Two lead batteries, 4 kg each, stand side by side in a mower's electrical box and must stay put on 45 degree banks and over bumps of 3 g. Each is 99 mm wide, 151 mm deep and 98 mm high, with an 8 mm gap between them. One M6 bolt passes through the floor at the centre point of that gap, and it is the only fixing available. Live terminals stand on the batteries' tops, 58 mm ahead of the bolt, and must never be touched. Foam pads, 2 mm thick when squeezed, protect the outer sides of the cases. Mechanics lift this part off to change a battery. 600 a year.

Bumps lift the batteries with 8 kg × 3 × 9.81 = 235 N. Half of it at each battery's centre, 53.5 mm from the bolt, bends the strap with 6.3 N m. A flat 36 × 2 mm strip would see about 320 MPa at its bolt hole, too much for DC01. Turning up the front edge to 14 mm brings that down to about 60 MPa, so the strap is an angle.

It is laser cut from 2 mm DC01, folded and painted. The inner faces of the end tabs are 210 mm apart: two batteries, the gap and two 2 mm pads. The tabs reach 14 mm down and keep the batteries from sliding apart.

One 6.6 mm hole in the middle takes the bolt, so a single nut frees both batteries. The strap's front edge is 18 mm ahead of the bolt, well short of the terminals.

The model, in OpenSCAD:

```openscad
// Battery strap. An angle across both batteries, with a tab down at each end that keeps them from sliding apart.

$fn = 96;

HOLE_6 = 6.6;  // M6 clearance hole
POD_T = 2;
BATTERY = [99, 151, 98];
BATTERY_GAP = 8;
PAD = 2;         // foam pads as squeezed
STRAP_TAB = 14;  // the tabs that carry two of them

half = BATTERY[0] + BATTERY_GAP / 2 + PAD;
bend = POD_T;  // inside radius of the folds
eps = 0.1;

// Points on a quarter turn or any other arc, from angle a to angle b
function arc(centre, r, a, b, steps = $fn / 4) =
    [for (i = [0 : steps]) let (w = a + (b - a) * i / steps)
        centre + r * [cos(w), sin(w)]];

// Section of the angle, y and z
module angle_section() {
    centre = [-18 + POD_T + bend, POD_T + bend];
    polygon(concat(
        [[-18, 14]],
        arc(centre, bend + POD_T, 180, 270),
        [[18, 0], [18, POD_T]],
        arc(centre, bend, 270, 180),
        [[-18 + POD_T, 14]]
    ));
}

// Section of the strap with its end tabs, x and z
module tab_section() {
    left = [-half + bend, -bend];
    right = [half - bend, -bend];
    polygon(concat(
        [[-half, -STRAP_TAB]],
        arc(left, bend, 180, 90),
        arc(right, bend, 90, 0),
        [[half, -STRAP_TAB], [half + POD_T, -STRAP_TAB]],
        arc(right, bend + POD_T, 0, 90),
        arc(left, bend + POD_T, 90, 180),
        [[-half - POD_T, -STRAP_TAB]]
    ));
}

module strap() {
    difference() {
        union() {
            rotate([90, 0, 90])
                linear_extrude(2 * (half - 10), center = true)
                    angle_section();
            translate([0, 18, 0])
                rotate([90, 0, 0])
                    linear_extrude(30)
                        tab_section();
        }
        translate([0, 0, -eps])
            cylinder(d = HOLE_6, h = POD_T + 2 * eps);
    }
}

strap();
```
